Needed: 400 a year of the piece that joins an exoskeleton's foot plate to its ankle bar. The datum is the top of the foot plate, on its middle line below the ankle; y runs outward to the side.

- Foot plate: 110 mm wide, with clearance holes for M5 screws from below at 20 mm fore and aft and y = ±38.
- A plastic heel cup covers the plate up to y = 55. Below its floor, 6.3 mm of height and about 57 mm of length are free.
- Ankle bar: upright steel, 20 mm wide and 7.8 mm thick, inner face at y = 73.15, lower end 0.5 mm above the plate. An M8 screw passes through it at a height of 12.5 mm, and a cap bears on its outside.
- Loads: 500 N down on the plate's middle; 200 N up at the toe, 200 mm ahead.

Under the heel cup there is room only for a thin tongue, and outside it the ankle bar wants a deep block. I mill both in one from 7075 bar, then turn it on end for the bar's groove.

The tongue is 56 mm wide and 6 mm thick, and crosses the whole plate, so all four M5 screws thread into it. Where it leaves the plate, 500 N x 55 mm over 56 x 6² / 6 = 336 mm³ gives 82 MPa, even with no help from the plate. The toe load's 40 N m twists it with about 64 MPa of shear.

The block is 34 mm wide and 25 mm high, and starts 0.5 mm outside the cup. Its groove is 20.2 mm wide, so its walls, not the single screw, hold the foot's angle. The same 40 N m puts about 2.5 kN on half the height of each 6.9 mm wall: 2,500 x 3.75 / (12.3 x 6.9² / 6) = 96 MPa at its root on average. The pressure grows from nothing at mid-height to twice its mean at the wall's end, so the root there sees up to 192 MPa, still under half of what 7075-T6 yields at. The groove is 7.5 mm deep: the bar stands 0.3 mm proud, and the cap clamps the bar, not the block. The M8 thread behind it is over 17 mm long.

The model, in FreeCAD:

```python
"""Foot bracket."""

import FreeCAD as App
import Part
from FreeCAD import Vector

LINK_TOP = 33
SLIDER_PLAY = 0.1
SLIDER_OUT = LINK_TOP - SLIDER_PLAY
ANKLE_POCKET = 8.3
STIRRUP_T = 7.8
STIRRUP_W = 20
FOOT_Z = -40
FOOT_W = 110
FOOT_BRACKET_W = 34
FOOT_BRACKET_H = 25
STIRRUP_SCREW_Z = 12.5
FOOT_TONGUE_W, FOOT_TONGUE_T = 56, 6
FOOT_SCREWS = [(x, y) for x in (-20, 20) for y in (-38, 38)]
DOWN = Vector(0, 0, -1)
LEFT = Vector(0, -1, 0)

STIRRUP_Z = SLIDER_OUT + (ANKLE_POCKET - STIRRUP_T) / 2
FOOT_SLOT = STIRRUP_Z - FOOT_Z
BRACKET_FACE = FOOT_SLOT + STIRRUP_T - 0.3


def upright_edges(shape, y):
    """The vertical edges at a given y."""
    return [e for e in shape.Edges
            if e.BoundBox.ZLength > 1 and abs(e.CenterOfMass.y - y) < 1e-4]


def make_foot_bracket():
    """The stirrup lies in a groove, whose walls take the foot's moment; it stands a little proud, so that the cap clamps it."""
    w, tongue, edge, groove = FOOT_BRACKET_W / 2, FOOT_TONGUE_W / 2, FOOT_W / 2, STIRRUP_W / 2 + 0.1

    corners = [(-tongue, 0.5 - edge), (tongue, 0.5 - edge), (tongue, edge),
               (w, BRACKET_FACE), (-w, BRACKET_FACE), (-tongue, edge)]
    points = [Vector(x, y, 0) for x, y in corners]
    plate = Part.Face(Part.makePolygon(points + points[:1])).extrude(Vector(0, 0, FOOT_TONGUE_T))
    plate = plate.makeFillet(3, upright_edges(plate, 0.5 - edge))
    plate = plate.makeFillet(6, upright_edges(plate, edge))

    block = Part.makeBox(2 * w, BRACKET_FACE - edge - 0.5, FOOT_BRACKET_H - FOOT_TONGUE_T,
                         Vector(-w, edge + 0.5, FOOT_TONGUE_T))
    bracket = plate.fuse(block).removeSplitter()

    bracket = bracket.cut(Part.makeBox(2 * groove, BRACKET_FACE - FOOT_SLOT, FOOT_BRACKET_H,
                                       Vector(-groove, FOOT_SLOT, 0)))
    bracket = bracket.cut(Part.makeCylinder(8 / 2, FOOT_SLOT - edge,
                                            Vector(0, FOOT_SLOT, STIRRUP_SCREW_Z), LEFT))
    for x, y in FOOT_SCREWS:
        bracket = bracket.cut(Part.makeCylinder(5 / 2, FOOT_TONGUE_T, Vector(x, y, FOOT_TONGUE_T), DOWN))
    return bracket.removeSplitter()


result = make_foot_bracket()
Part.show(result)
```
